Seen from the rear right rail of a desktop plotter (end face, top and centreline as datum), a NEMA 17 stepper of 0.21 kg stands shaft down, 50 mm inboard and 22 mm from the rail's end, and two M5 idler axles hang 22 mm inboard, at 9.3 and 34.7 mm from the end; this part carries them and joins the corner. The 20 x 40 mm rail has M5 threads in its end 10 and 30 mm down, an M5 nut slot on top and a 2 mm chamfer on its top end edge, and a slotted cross member lies flush with that end, centred 55 mm down. Belts pull the pulley toward the rail with up to 62 N and the rear idler axle inboard with 96 N, 5.25 mm below the rail's top, plus 48 N on that axle 14.75 mm below it, and the gantry's wheels must be stopped 46 mm from the rail's end.

I fold one piece of 2 mm stainless sheet: a web on the end of rail and cross member, and a flange 84 mm wide on top, which reaches inboard under the motor. Motor and idlers sharing one flange keeps their spacing as accurate as the laser cut. The flange ends at 46 mm, where it stops the gantry.

The motor's face gets a 22.4 mm hole for its 22 mm pilot and four 3.4 mm holes on a 31 mm square. Below the flange, the web runs on inboard as a tapering strip, so the motor's overhang has a folded edge and not just flat sheet.

The weakest line runs through the two idler holes, where 33.6 mm of width is left. The rear idler axle brings in up to 96 x 6.25 + 48 x 15.75 = 1,360 N mm there, or 1,360 / (33.6 x 2² / 6) = 61 MPa, even without counting the strip.

Holes close to the bend are drilled after folding, so that they stay round.

The model, in FreeCAD:

```python
"""Right motor bracket."""

import math
import FreeCAD as App
import Part
from FreeCAD import Vector

CELL = 20
FOOT_H = 6
RAIL_X, RAIL_L, RAIL_GAP = 211, 560, 5
CROSS_Z = FOOT_H + CELL / 2
RAIL_Z = FOOT_H + CELL + RAIL_GAP + CELL
RAIL_TOP = RAIL_Z + CELL
M3_CLEAR = 3.4
M5_CLEAR = 5.5
AXLE_CLEAR = 5.2
SHEET_T, CORNER_R, BEND_NOTCH = 2, 2.5, 1
BRACKET_W, BRACKET_H = 40, RAIL_TOP - FOOT_H
CROSS_SCREWS = (-5, 25)
REAR_FLANGE = 46
REAR_FLANGE_W = 84
REAR_TOP_SCREWS = (6, 39)
GUSSET_ROOT, GUSSET_TIP = 11, 6.5
PITCH = 2
TEETH = 20
PITCH_R = PITCH * TEETH / (2 * math.pi)
IDLER_X = 189
MOTOR_X, MOTOR_Y = 161, 258
MOTOR_PITCH = 31
MOTOR_PILOT = 22
SIDES = (-1, 1)


def outline(*corners):
    """A face through (x, y) or (x, y, radius) corners."""
    points = [Vector(c[0], c[1], 0) for c in corners]
    arcs, ends = [], []
    for i, corner in enumerate(corners):
        p = points[i]
        if len(corner) == 2:
            arcs.append(None)
            ends.append((p, p))
            continue
        r = corner[2]
        u = (points[i - 1] - p).normalize()
        v = (points[(i + 1) % len(points)] - p).normalize()
        half = u.getAngle(v) / 2
        inward = (u + v).normalize()
        start = p + u * (r / math.tan(half))
        end = p + v * (r / math.tan(half))
        middle = p + inward * (r / math.sin(half) - r)
        arcs.append(Part.Arc(start, middle, end).toShape())
        ends.append((start, end))
    edges = []
    for i, arc in enumerate(arcs):
        if arc:
            edges.append(arc)
        edges.append(Part.makeLine(ends[i][1], ends[(i + 1) % len(ends)][0]))
    return Part.Face(Part.Wire(edges))


def bend(x0, x1, t):
    """The 90 degree bend, inner radius t, between a web in front of y = 0 and a flange above z = 0."""
    s = math.sqrt(0.5)
    outer = Part.Arc(Vector(x0, t, t), Vector(x0, t - 2 * t * s, -t + 2 * t * s), Vector(x0, -t, -t))
    inner = Part.Arc(Vector(x0, 0, -t), Vector(x0, t - t * s, -t + t * s), Vector(x0, t, 0))
    profile = Part.Wire([
        outer.toShape(),
        Part.makeLine(Vector(x0, -t, -t), Vector(x0, 0, -t)),
        inner.toShape(),
        Part.makeLine(Vector(x0, t, 0), Vector(x0, t, t)),
    ])
    return Part.Face(profile).extrude(Vector(x1 - x0, 0, 0))


def holes(d, *centres):
    """Round holes through a sheet lying on z = 0."""
    return [Part.makeCylinder(d / 2, SHEET_T + 2, Vector(x, y, -1)) for x, y in centres]


def core_heights(cells):
    return [(k - (cells - 1) / 2) * CELL for k in range(cells)]


BRACKET_OUT, BRACKET_IN = -CELL / 2, BRACKET_W - CELL / 2
BRACKET_WEB_HOLES = [(0, z - CELL) for z in core_heights(2)] + [(x, CROSS_Z - RAIL_TOP) for x in CROSS_SCREWS]
MOTOR_AT = (RAIL_X - MOTOR_X, RAIL_L / 2 - MOTOR_Y)
MOTOR_HOLES = [(MOTOR_AT[0] + x * MOTOR_PITCH / 2, MOTOR_AT[1] + y * MOTOR_PITCH / 2) for x in SIDES for y in SIDES]

tip = BRACKET_OUT + REAR_FLANGE_W

# web with its gusset
web = outline((BRACKET_OUT, -SHEET_T), (BRACKET_OUT, -BRACKET_H, CORNER_R), (BRACKET_IN, -BRACKET_H, CORNER_R),
              (BRACKET_IN, -GUSSET_ROOT, 4), (tip, -GUSSET_TIP, 2), (tip, -SHEET_T)).extrude(Vector(0, 0, SHEET_T))
web = web.cut(holes(M5_CLEAR, *BRACKET_WEB_HOLES))
web = web.rotated(Vector(0, 0, 0), Vector(1, 0, 0), 90)

# flange
flange = outline((BRACKET_OUT, SHEET_T), (tip, SHEET_T), (tip, REAR_FLANGE, CORNER_R),
                 (BRACKET_OUT, REAR_FLANGE, CORNER_R)).extrude(Vector(0, 0, SHEET_T))
flange = flange.cut(
    holes(M5_CLEAR, *[(0, y) for y in REAR_TOP_SCREWS])
    + holes(AXLE_CLEAR, *[(RAIL_X - IDLER_X, MOTOR_AT[1] + side * 2 * PITCH_R) for side in SIDES])
    # NEMA 17 face
    + holes(MOTOR_PILOT + 0.4, MOTOR_AT)
    + holes(M3_CLEAR, *MOTOR_HOLES)
)

corner = bend(BRACKET_OUT + BEND_NOTCH, tip - BEND_NOTCH, SHEET_T)
result = web.multiFuse([corner, flange]).removeSplitter()
Part.show(result)
```
